The plug closes the upper end of an air muscle in a robot leg and anchors it there. The muscle is a latex tube, 4 mm bore with a 0.5 mm wall, inside a braid.

Datum: the shoulder where the muscle ends, up positive.
- It must seal at 3.45 bar, and at 5.52 bar on proof, when the pull is 130 N.
- The finished muscle goes in from the foot, through bores of 9 mm, drawn by a cord that leaves through a hole 2.5 mm off the axis.
- At the top it enters a blind pocket in a hard neck. The pocket will be shaped to match, with 0.3 mm of play and 1 mm of overtravel. There is room for a head 17 mm long.
- A 2 mm steel pin then crosses the neck at +4, in the plane of the axis and the cord's hole, and must find its way through. Nobody can see or turn the plug.
- The cord must come out afterwards.
- 30 a year.

The plug has to line itself up out of sight. Its head is 8 mm across, to pass the 9 mm bores, with a flat 2.5 mm from the axis and a nose cut at 45°. As the cord pulls, the slant rides on the pocket's matching ledge and turns the flat into line, from up to about 90° to either side. Further round, the nose's tip can land on the ledge and stop there. So mark the flat's side on the muscle's lower end, and feed the muscle in with that mark turned away from the cord's hole. The cord runs through a 1.5 mm eye in the nose, so it can be pulled out by one end. A relief 0.8 mm deep behind the eye gives it room.

The pin's hole is a slot, 2.4 mm wide and 3.9 long, so the pin enters anywhere along the overtravel.

The shank is 8 mm long and 5 across, so it stretches the 4 mm tube. A 6 mm ring near its tip stops a cord binding from sliding off. At 130 N the shank sees 6.6 MPa.

It is printed in tough resin, nose down, which keeps support marks off the sealing shank.

The model, in build123d:

```python
"""Blind plug. Its head is slim enough to be drawn up the finished leg by the eye in its nose, and is pinned in the hard neck. Its shank points to -z."""

from build123d import *

TOP_HEAD_AT = 11
BLADDER_BORE = 4
SHANK_D, SHANK, RING_D, RING_RAMP = 5, 8, 6, 1
BLIND_HEAD_D, BLIND_HEAD, BLIND_FLAT = 8, 8, 2.5  # the flat lines its cross slot up with the neck's pin hole
NOSE, NOSE_SLANT = 5.5, 45  # the head's slanted end rides on the pocket's ledge and turns the flat into line
EYE_D = 1.5
EYE_UNDER_TIP = 3.5
EYE_RELIEF = 0.8
PIN_D = 2
PIN_AT = 7
PIN_PLAY = 0.4
PIN_SLOT = 1.5


def flatted(diameter, flat, grow=0.0):
    """A round section with one flat, on its +x side."""
    with BuildSketch() as sketch:
        Circle(diameter / 2 + grow)
        with Locations((flat + grow, 0)):
            Rectangle(diameter, 2 * diameter, align=(Align.MIN, Align.CENTER), mode=Mode.SUBTRACT)
    return sketch.sketch


def shank_line():
    """Radius and distance from the head, along a plug's shank and over its raised ring."""
    return [(SHANK_D / 2, 0), (SHANK_D / 2, SHANK - 3 * RING_RAMP), (RING_D / 2, SHANK - 2 * RING_RAMP), (RING_D / 2, SHANK - RING_RAMP), (BLADDER_BORE / 2, SHANK)]


def shank():
    """The end of a plug that the muscle is bound on, from z = 0 upward."""
    with BuildPart() as part:
        with BuildSketch(Plane.XZ):
            Polygon((0, SHANK), (0, 0), *shank_line(), align=None)
        revolve(axis=Axis.Z)
    return part.part


def blind_head(grow=0.0):
    """The blind plug's head, from its shoulder at z = 0 upward; the nose rises away from the flat."""
    with BuildPart() as part:
        extrude(flatted(BLIND_HEAD_D, BLIND_FLAT, grow), amount=BLIND_HEAD + NOSE)
        split(bisect_by=Plane((BLIND_FLAT, 0, BLIND_HEAD), z_dir=Vector(0, 0, 1).rotate(Axis.Y, NOSE_SLANT)), keep=Keep.BOTTOM)
    return part.part


eye = BLIND_HEAD + NOSE - EYE_UNDER_TIP
with BuildPart() as part:
    add(blind_head())
    with BuildSketch(Plane.XZ):
        Polygon((-BLIND_HEAD_D / 2, eye - EYE_D), (EYE_RELIEF - BLIND_HEAD_D / 2, eye - EYE_D + EYE_RELIEF), (EYE_RELIEF - BLIND_HEAD_D / 2, BLIND_HEAD + NOSE),
                (-BLIND_HEAD_D / 2, BLIND_HEAD + NOSE), align=None)
    extrude(amount=BLIND_HEAD_D, both=True, mode=Mode.SUBTRACT)
    with BuildSketch(Plane.YZ):
        with Locations((0, eye)):
            Circle(EYE_D / 2)
        with Locations((0, TOP_HEAD_AT - PIN_AT - PIN_SLOT / 2)):
            SlotCenterToCenter(PIN_SLOT, PIN_D + PIN_PLAY, rotation=90)
    extrude(amount=BLIND_HEAD_D, both=True, mode=Mode.SUBTRACT)
    add(shank(), rotation=(180, 0, 0))

result = part.part
```
